A centrifuge's lid turns through 100° on this part, and two torsion springs sit round it. It has to stay in place over years of opening, yet come out sideways when the lid is serviced.

Lengths count from the middle of the hinge and are the same on both sides:

- fixed bracket ears, from 96.6 to 100 mm;
- moving lid ears, from 100.5 to 103.2 mm;
- spring coils, 10.7 mm inside diameter, from 56.7 to 85.2 mm.

All four ears have 8.1 mm eyes in line. The worst load comes when someone pushes the open lid backward: 1,020 N between lid and bracket, half of it at each end. Expect wiping with water and 70% ethanol, and no regular oiling. We need 3,000 a year.

A plain 8 mm rod runs through all four eyes with 0.1 mm of play. One long rod keeps both ends in line and carries the springs, whose coils have 2.7 mm of play round it.

Each end takes 510 N. The middles of the two neighbouring ears are 3.5 mm apart, so the rod bends there with 510 × 3.5 / (π × 8³ / 32) = 36 MPa, which leaves ample reserve in 303 stainless. That steel turns easily and needs no paint, which would wear off in the eyes.

Near each end a groove 0.8 mm wide and 6 mm across takes a standard retaining clip. It starts 0.3 mm outside the lid's ear, so the clip holds the rod without pinching the hinge. With one clip off, the rod slides out sideways. Open the lid and hold it upright first: on a shut lid the wound springs push up beside the hinge with over 100 N, and its back edge would jump as the rod leaves. It is 214 mm long, which leaves 2.7 mm of full diameter and chamfer beyond each groove to back the clip. The 0.5 mm chamfers lead it into the eyes.

CAD program (CadQuery, mm):

```python
"""Hinge rod."""

import cadquery as cq

THICK = 2.66
HINGE_W = 200
ROD_D = 8
LEAF_W = HINGE_W + 2 * THICK + 1
GROOVE_D, GROOVE_W, ROD_GROOVE, ROD_L = 6, 0.8, LEAF_W / 2 + 0.3, 214

r, end = ROD_D / 2, ROD_L / 2
half = [
    (r, ROD_GROOVE),
    (GROOVE_D / 2, ROD_GROOVE),
    (GROOVE_D / 2, ROD_GROOVE + GROOVE_W),
    (r, ROD_GROOVE + GROOVE_W),
    (r, end - 0.5),
    (r - 0.5, end),
    (0, end),
]

result = (
    cq.Workplane("XZ")
    .polyline(half + [(x, -z) for x, z in half[::-1]])
    .close()
    .revolve(360, (0, 0, 0), (0, 1, 0))
)
```
